Link a robot's shoulder to its elbow. Two end flanges face each other, their collars, 114 and 116 mm across, 438.5 mm apart. From each collar a spigot reaches 12 mm toward the middle, 108.28 mm outside and 88 mm inside. Each flange has twelve evenly spaced positions on a 98 mm circle: eleven pass M5 × 25 screws, which reach 10.5 mm beyond the spigot's end, and one holds a 4 mm dowel standing out by 6 mm. Seen along the arm, with 0° parallel to the shoulder's axis, the first position is at −19° and the dowel at 191°. Both ends line up.

The arm can bend or twist this part with 433 N m, to and fro. Deflection matters more than strength, and so does weight. Four thin wires run through the middle. Outside there is splash and dust, at 0 to 40 °C. One per arm, 1,000 a year.

Bending and twist in every direction call for a round tube as wide as the collars allow: 114 mm, with a 3 mm wall. The section is the same all along, so it is extruded in 6063-T6, sawn and machined only at the ends.

A 3 mm wall can't hold M5 threads lengthwise. The extrusion therefore has twelve ribs inside, 9 mm wide on the 98 mm circle, which also stiffen it. They leave an 89 mm passage for the wires.

Each end is bored to 108.4 mm, 12.5 mm deep. This clears the ribs for the spigot and leaves 0.06 mm all round for adhesive. At 433 N m of twist, the bond sees 433,000 / (54.2 × π × 108.4 × 12) = 2 MPa, and the screws back it up. The wall is 2.8 mm there, and bending stresses it by about 16 MPa.

Eleven ribs are tapped 11.5 mm deep. The twelfth has a dowel hole, close to the neutral axis of the weight's bending, where a missing screw costs least.

The model, in build123d:

```python
"""Upper arm tube."""

import math
from types import SimpleNamespace as Sizes
from build123d import *

UPPER_ARM = 647
PITCH = {2: 0.4, 2.5: 0.45, 3: 0.5, 4: 0.7, 5: 0.8, 6: 1, 8: 1.25}
TAP_DRILL = {2: 1.6, 2.5: 2.05, 3: 2.5, 4: 3.3, 5: 4.2, 6: 5, 8: 6.8}
PRESS = 0.012  # interference of a ground shaft in a bearing, k5
LARGE_PORT = Sizes(d=150, socket=142, deep=7, pcd=126, count=12, m=6, length=16, eye=12.5, twist=11, phase=8, lock=6, hub=52, rib=4)
MEDIUM_PORT = Sizes(d=116, socket=110, deep=6, pcd=98, count=12, m=4, length=12, eye=9.5, twist=11, phase=8, lock=5, hub=44, rib=3.5)
HEAVY_TAIL = Sizes(name="Heavy", bearing=(40, 52, 7), inner=(20, 27, 4), press=PRESS, wall=13, pocket=81, plate=3, seat=35, groove=33, flats=32.8, clip=1.5, collar=1.2,
                   hub=44, wave=0.65, squeeze=0.9, preload=140, shim=(45, 1), tip=34.5, root=7, root_fillet=6, pin_r=33.5, pin=8, cup=5.5, bush=(12, 10), spring=(0.35, 5, 9, 16.5),
                   solenoid=Sizes(r=36, d=16, long=20, thread=8, pitch=0.75, armature=9, pole=4, newtons=(3, 25), grams=(19, 7)),
                   ring=46, readers=(75, 295), reader_high=9, nut=(1, 24, 3), bore=16, hole=20, head=40, head_thick=3, head_pcd=31, head_screw=(3, 8))
STAR_THICK = 1.5
STAR_GAP = 1
PRESSURE_RING, LINING = 1, 0.5  # their thicknesses, on each side of the star
WAVE_ROOM = 0.4
PLATE_RISE = 4
RING_THICK = 3
RING_GAP = 0.5
MAIN_TAP = Sizes(name="Heavy", wire=3, pole=13.5, entry=6, fan=17, aside=17.5)
ELBOW_TAP = Sizes(name="Heavy", wire=3, pole=10.5, entry=6, fan=14, aside=14.5)
WRIST_TAP = Sizes(name="Light", wire=1.6, pole=3.5, entry=3, fan=6, aside=8)


def drive(**sizes):
    """The sizes of a drive, with the heights of its stack over the housing's front face."""
    d = Sizes(**sizes)
    d.cup_z = d.main_deep - 1
    d.spline_z = d.cup_z + d.cup_long
    d.wall_z = d.spline_z + d.spline_wide
    d.bearing_z = d.wall_z + d.seal[2] + d.shoulder
    d.motor_z = d.bearing_z + d.bearing[2]
    d.stack_z = d.motor_z + 1 + d.overhang
    d.deck_z = d.stack_z + d.stack + 1
    d.tail_z = d.deck_z + d.overhang
    d.carrier_z = d.tail_z + d.tail.wall
    d.plate_z = d.carrier_z + PLATE_RISE
    d.star_z = d.carrier_z + STAR_GAP
    d.clutch_z = d.star_z - LINING - PRESSURE_RING
    d.washer_z = d.star_z + STAR_THICK + LINING + PRESSURE_RING
    d.shim_z = d.washer_z + d.washers * d.tail.wave + WAVE_ROOM
    d.ring_z = d.shim_z + d.tail.shim[1]
    d.clip_z = d.ring_z + RING_THICK
    d.shaft_z = d.clip_z + d.tail.clip + d.tail.collar
    d.nut_z = d.shaft_z + RING_GAP + RING_THICK
    d.end_z = d.nut_z + d.tail.nut[2] + 0.5
    return d


LARGE = drive(
    name="Large", port=LARGE_PORT, tail=HEAVY_TAIL, seam=14, speed=178, rated=281, peak=433, washers=2,
    main=144, main_flange=8, main_body=122, main_deep=15, rollers=100, roller=7, main_pcd=133, main_count=12, main_screw=(5, 12), main_grams=2050,
    hub=96, hub_root=3, nose=56, flange_pcd=80, flange_screw=(6, 16),
    gear=32, teeth_d=81.28, spline=110, spline_wide=14, spline_pcd=100, spline_screw=(5, 25), cup_long=24, boss=52, boss_thick=6.5, cup_bore=26,
    cup_pcd=40, cup_count=8, cup_screw=(8, 20), clamp=4, cam_pcd=42.5, cam_screw=(4, 20), gear_grams=(445, 178, 267),
    seal=(50, 65, 8), shoulder=2, bearing=(50, 65, 7), hollow=35,
    motor=115, stack=25, overhang=6.5, air_d=87, magnet_bore=72, rim=2.8, slots=24, poles=28, torque=4.3, rpm=3000, motor_grams=(545, 290, 365), lead=2.6, leads_r=60.6,
    sleeve=124, carrier=139, carrier_pcd=129, carrier_screw=(5, 35), notch=16, pillar_pcd=130, pillars=(45, 135, 225, 315), pillar=4, cap_screw=(4, 10),
    board=138, port_tap=MAIN_TAP, shaft_tap=MAIN_TAP, tie_r=13, bridge=22.5, pole=10.5, entry=6, amps=(25, 39), cooled=True)
MEDIUM = drive(
    name="Medium", port=MEDIUM_PORT, tail=HEAVY_TAIL, seam=12, speed=223, rated=140, peak=204, washers=1,
    main=111, main_flange=7, main_body=93, main_deep=12, rollers=76, roller=5.5, main_pcd=102, main_count=12, main_screw=(4, 10), main_grams=990,
    hub=72, hub_root=3, nose=44, flange_pcd=58, flange_screw=(5, 12),
    gear=25, teeth_d=63.5, spline=85, spline_wide=10, spline_pcd=75, spline_screw=(4, 18), cup_long=22, boss=42, boss_thick=5, cup_bore=21,
    cup_pcd=32, cup_count=8, cup_screw=(6, 16), clamp=3, cam_pcd=33, cam_screw=(3, 16), gear_grams=(210, 84, 126),
    seal=(40, 52, 5), shoulder=1.5, bearing=(40, 52, 7), hollow=26,
    motor=85, stack=23, overhang=5.5, air_d=63, magnet_bore=51, rim=2.2, slots=18, poles=20, torque=2.4, rpm=3750, motor_grams=(291, 170, 191), lead=2, leads_r=45,
    sleeve=92, carrier=106, carrier_pcd=98, carrier_screw=(4, 30), notch=14, pillar_pcd=96, pillars=(45, 135, 225, 315), pillar=4, cap_screw=(4, 10),
    board=104, port_tap=ELBOW_TAP, shaft_tap=WRIST_TAP, tie_r=22, bridge=22.5, pole=10.5, entry=6, amps=(17, 23), cooled=True)
LARGE_SHELL = Sizes(name="Large", drive=LARGE, port=LARGE_PORT, barrel=152, bore=141, front=84, reach=99, rim=68.5, slant=10, top=98, blend=5,
                    cap=148, wall=3, fins=6.5, panel=None, board_rise=15, cap_rise=25, slot=20)
MEDIUM_SHELL = Sizes(name="Medium", drive=MEDIUM, port=MEDIUM_PORT, barrel=118, bore=108, front=63, reach=70, rim=55, slant=10, top=90, blend=4,
                     cap=115, wall=2.5, fins=5, panel=(30, 76), board_rise=15, cap_rise=15, slot=16)
UPPER_TUBE = Sizes(d=114, wall=3, pcd=MEDIUM_PORT.pcd, ribs=12, rib=9, pilot=108.4, spigot_bore=88, screw=(5, 25), sink=9.5, dowel_rib=7)
SPIGOT_LONG, SPIGOT_GAP, TUBE_GRIP, TUBE_DOWEL = 12, 0.5, 2.5, (4, 12)  # the dowel takes a screw's place near the neutral axis of the weight's moment
SHOULDER_END = Sizes(port=LARGE_PORT, tube=UPPER_TUBE, band=13, gap=6.5, root=0, long=27, bore=82)
ELBOW_END = Sizes(port=MEDIUM_PORT, tube=UPPER_TUBE, band=7, gap=4.5, root=0, long=12.5, bore=72)
UPPER_SPAN = UPPER_ARM - LARGE_SHELL.reach - MEDIUM_SHELL.reach  # from rim to rim
UPPER_TUBE.long = UPPER_SPAN - SHOULDER_END.long - ELBOW_END.long
UPPER_TUBE.phase = -(MEDIUM_PORT.phase + MEDIUM_PORT.twist)  # the ribs lie behind openings in the elbow's flange, which let the driver through to the screws
DOWN = (Align.CENTER, Align.CENTER, Align.MAX)
FLIP = Rot(180, 0, 0)


def tan(angle):
    return math.tan(math.radians(angle))


def polar(r, angle):
    return r * math.cos(math.radians(angle)), r * math.sin(math.radians(angle))


def spaced(count, phase=0):
    return [phase + k * 360 / count for k in range(count)]


def circle_of(pcd, angles, z=0, flip=False):
    """Places on a bolt circle; their z points away from the work."""
    return [Pos(*polar(pcd / 2, a), z) * (FLIP if flip else Pos()) for a in angles]


def contour(*corners):
    """A closed turned contour from corners (diameter, z[, chamfer or minus radius]), as points (r, z, radius of the arc that leads there)."""
    points = []
    for before, (d, z, *cut), after in zip((corners[-1], *corners), corners, (*corners[1:], corners[0])):
        if not any(cut):
            points.append((d / 2, z, 0))
            continue
        here = Vector(d / 2, z)
        back, on = ((Vector(p[0] / 2, p[1]) - here).normalized() for p in (before, after))
        leg = cut[0] if cut[0] > 0 else -cut[0] / tan(back.get_angle(on) / 2)
        a, b = here + back * leg, here + on * leg
        points += [(a.X, a.Y, 0), (b.X, b.Y, 0 if cut[0] > 0 else math.copysign(cut[0], back.cross(on).Z))]
    return points


def half_section(points):
    with BuildSketch(Plane.XZ) as half:
        with BuildLine():
            for a, b in zip(points, (*points[1:], points[0])):
                RadiusArc(a[:2], b[:2], b[2]) if b[2] else Line(a[:2], b[:2])
        make_face()
    return half.sketch


def turned(points):
    with BuildPart() as body:
        revolve(half_section(points), Axis.Z)
    return body.part


def thread_depth(m, engaged):
    return math.ceil(2 * (engaged + 1.5 * PITCH[m])) / 2


def core_depth(m, deep):
    return deep + math.ceil(4 * PITCH[m]) / 2


def cut_tapped(places, m, deep):
    """Blind tapped holes: the thread, and the core hole under it."""
    core, below = TAP_DRILL[m], core_depth(m, deep)
    hole = turned(contour((0, 0), (m, 0), (m, -deep), (core, -deep), (core, -below), (0, -below)))
    with Locations(*places):
        add(hole, mode=Mode.SUBTRACT)


def cut_holes(places, d, deep):
    with Locations(*places):
        Cylinder(d / 2, deep, align=DOWN, mode=Mode.SUBTRACT)


def tube_section(t):
    """An extruded tube with screw ribs along its inside"""
    with BuildSketch() as section:
        Circle(t.d / 2)
        Circle(t.d / 2 - t.wall, mode=Mode.SUBTRACT)
        with PolarLocations(t.pcd / 2, t.ribs, t.phase):
            Circle(t.rib / 2)
            Rectangle((t.d - t.pcd - t.wall) / 2, t.rib, align=(Align.MIN, Align.CENTER))
    return section.sketch


def tube_thread(t):
    return thread_depth(t.screw[0], t.screw[1] - TUBE_GRIP - SPIGOT_LONG - SPIGOT_GAP)


def rib_angles(t, hand=1):
    """Those of the screws and that of the dowel. hand: -1 as seen from the tube's far end."""
    screws = [hand * angle for angle in spaced(t.ribs, t.phase)]
    dowel = screws.pop(t.dowel_rib)
    return screws, [dowel]


def rib_ends(t, angles):
    deep = SPIGOT_LONG + SPIGOT_GAP
    return circle_of(t.pcd, angles, t.long - deep) + circle_of(t.pcd, angles, deep, flip=True)


t = UPPER_TUBE

screws, dowel = rib_angles(t)
with BuildPart() as part:
    extrude(tube_section(t), t.long)
    cut_holes([FLIP, Pos(0, 0, t.long)], t.pilot, SPIGOT_LONG + SPIGOT_GAP)
    cut_tapped(rib_ends(t, screws), t.screw[0], tube_thread(t))
    cut_holes(rib_ends(t, dowel), TUBE_DOWEL[0], TUBE_DOWEL[1] / 2 + 1)

result = part.part
```
